Design the turning half of a friction wrist for a prosthetic hand. The datum is its face against the hand, with distances toward the elbow and angles from the back of the hand toward the thumb.
- Hand side: a recess of 31 mm diameter, 2 mm deep. Three M3 cap screws on a 19 mm circle, at 45°, 165° and 270°, go in from the elbow side.
- Clamp: an aluminium band of 31 mm bore, from 15 to 32 mm, with a stop lip at its end. It must hold 2 N·m, yet let the other hand turn the wrist.
- Clamp screw: a 3 mm shank crosses at 26 mm, 16 mm off axis, and must keep the hand from pulling out at any angle.
- Stop pin: 3 × 32 mm, at 13.3 mm, 15°, standing out to radius 18 on one side.
- Load: 100 N across the hand, 87 mm beyond the datum.
- Sweat must not enter the hand. 50 a year.

Acetal runs smoothly on aluminium without grease and isn't harmed by sweat. The piece is round, so it is turned from bar and then drilled.

The outside is 30.95 mm, so the band has only 0.05 mm to close before it grips. A groove 3.4 mm wide runs all the way round at the clamp screw. The shank lies about 1 mm deep in it, which holds the hand in at every angle. The groove leaves 1.8 mm of wall. Even if the full bending moment reached it, 100 N × 113 mm on 956 mm³ is 12 MPa.

The bore is 25 mm, closed at the hand's end by a 3 mm floor that keeps sweat out and carries the three screws. Their heads sit 0.25 mm from the wall, so their pull passes almost straight into it. The stop pin's hole goes through both walls, so the pin is held at two places.

The model, in build123d:

```python
"""Wrist tube, drawn about Z, which runs toward the hand. The face against the hand is at Z = 12; X points to the back of the hand, -Y to the thumb."""

import functools
import math
from build123d import *

WRIST_PCD = 19
WRIST_SCREWS = (45, 165, 270)
PEG_ANGLE = 345
TUBE_D, TUBE_PLAY, TUBE_Y0, TUBE_Y1, TUBE_BORE, TUBE_FLOOR = 31, 0.05, -20, 12, 25, 3  # its floor is closed and keeps sweat out of the hand
GROOVE_Y, GROOVE_W, GROOVE_D = -14, 3.4, 28.6  # the pinch screw lies 1 deep in it, and holds the hand in against 450 N
STOP_PIN_D = 3
STOP_PIN_L = 32
STOP_PIN_Y = -1.3
STOP_PIN_ANGLE = 15
EDGE = 0.5
M3_HOLE = 3.4
CUT = Mode.SUBTRACT


def radial(angle):
    """The way out from the arm's axis, which is Y in this function alone, with Z toward the thumb."""
    return Vector(math.cos(math.radians(angle)), 0, math.sin(math.radians(angle)))


def turned(*profile):
    """A piece about Z through (radius, z) corners."""
    with BuildPart() as piece:
        with BuildSketch(Plane.XZ):
            with BuildLine():
                Polyline(*profile, close=True)
            make_face()
        revolve(axis=Axis.Z)
    return piece.part


def wrist_holes():
    return [(WRIST_PCD / 2 * radial(a).X, -WRIST_PCD / 2 * radial(a).Z) for a in (*WRIST_SCREWS, PEG_ANGLE)]


@functools.cache
def make_wrist_tube():
    r, bore, floor = (TUBE_D - TUBE_PLAY) / 2, TUBE_BORE / 2, TUBE_Y1 - TUBE_FLOOR
    g0, g1 = GROOVE_Y - GROOVE_W / 2, GROOVE_Y + GROOVE_W / 2
    with BuildPart() as tube:
        add(turned((bore, TUBE_Y0), (r - EDGE, TUBE_Y0), (r, TUBE_Y0 + EDGE), (r, g0), (GROOVE_D / 2, g0), (GROOVE_D / 2, g1), (r, g1), (r, TUBE_Y1 - EDGE),
                   (r - EDGE, TUBE_Y1), (0, TUBE_Y1), (0, floor), (bore, floor)))
        with Locations(Plane.XY.offset(TUBE_Y1)):
            with Locations(*wrist_holes()[:3]):
                Hole(M3_HOLE / 2)
        with Locations(Rot(0, 0, -STOP_PIN_ANGLE) * Pos(0, 0, STOP_PIN_Y) * Rot(0, 90, 0)):
            Cylinder(STOP_PIN_D / 2, STOP_PIN_L, mode=CUT)
    return tube.part


result = make_wrist_tube()
```
